- Job: carry one signal or supply line from a relay board down to a socket on the controller board beneath it.
- Datum: the relay board's lower face. The board is 1.6 mm thick above it, with a 1.0 mm plated hole in which the pin is soldered from above.
- The socket takes 0.64 mm square posts. Its mouth lies 17 mm below the datum, its contacts grip down to 22 mm, and it bottoms at 24 mm.
- Two insulating bars are pressed on over the upper end and surround the pin from 0.4 to 2.8 mm and from 13.9 to 16.3 mm below the datum.
- Load: 2 N along the pin as the socket goes on.
- Dry air, 5 to 50 °C; the contact must stay free of tarnish.
- 132,000 a year, all of one length.

The socket fixes the section at 0.64 mm square, which leaves length, ends and material. The pin reaches 23.5 mm below the board, 0.5 mm short of the socket's bottom. Another 2.6 mm goes up through the board and leaves 1.0 mm above it for solder. Total length is 26.1 mm.

Both ends are coined to a point all round, from 0.25 mm at the tip to the full square within 0.74 mm. Full section therefore reaches 22.8 mm, past the last grip. The lower point finds the socket, the upper one the bars and the board. With both ends alike, the pin can't be fitted upside down.

Brass C260 forms cold and solders well; gold over nickel keeps the contact clean. At this number the pins are cut and pointed from square-drawn wire in a cold former. Even if the lower bar sways, the 20.7 mm below the upper one buckles at π²EI/4L² = 8.9 N, over four times the load.

The model, in build123d:

```python
"""Stack pin, upright with its lower tip at z = 0; the relay board's lower face is at z = STACK_REACH."""

from build123d import *

POST = 0.64
POST_TIP = 0.25
POST_POINT = 0.8
STACK_REACH = 23.5
STACK_TAIL = 2.6
UP = (Align.CENTER, Align.CENTER, Align.MIN)


def point_flanks(length):
    """The cones at a post's ends as (radius, z), from the tip to just past the wire's corners."""
    tip, foot = POST_TIP / 2, 0.75 * POST
    return [(tip, 0), (foot, POST_POINT)], [(foot, length - POST_POINT), (tip, length)]


length = STACK_REACH + STACK_TAIL

lower, upper = point_flanks(length)
with BuildPart() as post:
    with BuildSketch(Plane.XZ):
        Polygon((0, 0), *lower, *upper, (0, length), align=None)
    revolve(axis=Axis.Z)
    Box(POST, POST, length, align=UP, mode=Mode.INTERSECT)

result = post.part
```
